The roof of a small quadcopter carries a strapped 75 g battery, which presses with 4.5 N in hard turns. It rests on six M2 spacers at (±9.1, -42.4), (±9.1, -21.7) and (±8.1, 41.2) mm from the frame's centre, with y towards the tail. Two camera plates, 1.5 mm thick, push 4.5 mm long tabs up into it at x ±7.85, y -34.6; they stand 0.1 mm taller than the spacers and must be clamped by it. The camera between them tilts upwards. A glued rubber pad, 60 x 30 mm with seven windows, covers the part from y -20 to y 40. Propellers of 63.5 mm turn about (±46.4, ±34.7) and need 2 mm of clearance. Weight matters, and 500 are made a year.

Bending between the spacers sets the section. Over the 62.9 mm rear span, 4.5 N at the middle gives 71 N mm. Phenolic laminate 1.5 mm thick, with about 16 mm of width left beside the windows, carries that at 12 MPa. It is also thin enough to bend over the camera plates when the screws are tightened.

The plate is routed, 90 mm long and 31 mm at its widest. It narrows to 23.6 mm at the nose, which leaves the blades 2.8 mm.

Its seven rear windows follow the pad's but are 0.2 mm smaller all round, so the rubber's edges stay supported if the pad is stuck on slightly askew. A notch 9.6 mm deep in the nose gives the camera room to look up. The tab slots are 1.6 mm wide, and the screw holes 2.2 mm.

CAD program (CadQuery, mm):

```python
"""Top plate."""

import cadquery as cq

TOP_T = 1.5
CAMERA_T = 1.5
SCREW_HOLE = 2.2
FRONT_POST_X, NOSE_POST_Y, BAY_POST_Y = 9.1, -42.4, -21.7
TAIL_POST_X, TAIL_POST_Y = 8.1, 41.2
TAIL_POSTS = [(side * TAIL_POST_X, TAIL_POST_Y) for side in (1, -1)]
POSTS = [(side * FRONT_POST_X, y) for y in (NOSE_POST_Y, BAY_POST_Y) for side in (1, -1)] + TAIL_POSTS
NOSE_X, NOSE_Y, TAIL_X, TAIL_Y = 11.8, -45.5, 11.2, 43.8
CAMERA_W, CAMERA_PLAY = 14.0, 0.2  # a nano camera, whose side screws clamp its tilt
CAMERA_X, TAB_Y = (CAMERA_W + CAMERA_PLAY + CAMERA_T) / 2, -34.6
TAB_SLOT_L, TAB_SLOT_W = 5.5, CAMERA_T + 0.1
TOP_OUTLINE = [(5, -35.9, 4.3), (6.4, NOSE_Y, 2.6), (NOSE_X, NOSE_Y, 2.6), (NOSE_X, -19.3, 21), (14.8, -9.9, 8.5), (13, -0.9, 26),
               (16, 13.7, 7.7), (TAIL_X, 23.2, 12), (TAIL_X, TAIL_Y, 1.7), (5.4, 44.4, 1.3), (0, 38.6, 1.7)]
TOP_NOSE_WINDOW = [(2.7, -31.2, 1), (5.2, -27.6, 1), (0, -19.7, 1)]
TOP_LEDGE = 0.2  # by which its other windows are smaller than the pad's
PAD_CENTRE_WINDOW = [(0, 13.9, 0.9), (3.5, 18.5, 1.7), (0, 30, 1)]
PAD_SIDE_WINDOWS = [
    [(2.8, -15.6, 1.1), (8.8, -11.3, 0.9), (2.8, -1.5, 0.9)],
    [(8.3, -3.3, 0.9), (9.6, 7.7, 17), (11.2, 13.1, 1.7), (7.7, 17.3, 1.3), (2.9, 10.9, 2.6), (2.9, 2, 2.6)],
    [(6.8, 24.2, 0.9), (6.8, 37.4, 1.3), (2.3, 34, 1.7), (2.3, 30.3, 1.7)],
]


def whole(half):
    """All corners of an outline that is symmetric about the y axis."""
    return half + [(-x, y, r) for x, y, r in reversed(half) if x]


def rounded(corners):
    """The wire through a list of corners, each rounded to its radius."""
    points = [cq.Vector(x, y, 0) for x, y, _ in corners]
    face = cq.Face.makeFromWires(cq.Wire.makePolygon(points, close=True))
    for point, (_, _, radius) in zip(points, corners):
        corner = min(face.Vertices(), key=lambda v: (v.Center() - point).Length)
        face = face.fillet2D(radius, [corner])
    return face.outerWire()


def windows(centre, side):
    """Windows on the centre line, and pairs of windows beside it."""
    wires = [rounded(whole(half)) for half in centre]
    for corners in side:
        wires.append(rounded(corners))
        wires.append(rounded([(-x, y, r) for x, y, r in corners]))
    return wires


nose_window = cq.Workplane("XY").newObject([rounded(whole(TOP_NOSE_WINDOW))]).toPending().extrude(TOP_T)
pad_windows = (
    cq.Workplane("XY")
    .newObject(windows([PAD_CENTRE_WINDOW], PAD_SIDE_WINDOWS))
    .toPending()
    .offset2D(-TOP_LEDGE)
    .extrude(TOP_T)
)

plate = (
    cq.Workplane("XY")
    .newObject([rounded(whole(TOP_OUTLINE))])
    .toPending()
    .extrude(TOP_T)
    .cut(nose_window)
    .cut(pad_windows)
    .pushPoints([(CAMERA_X, TAB_Y), (-CAMERA_X, TAB_Y)])
    .slot2D(TAB_SLOT_L, TAB_SLOT_W, 90)
    .cutThruAll()
    .pushPoints(POSTS)
    .circle(SCREW_HOLE / 2)
    .cutThruAll()
)

result = plate
```
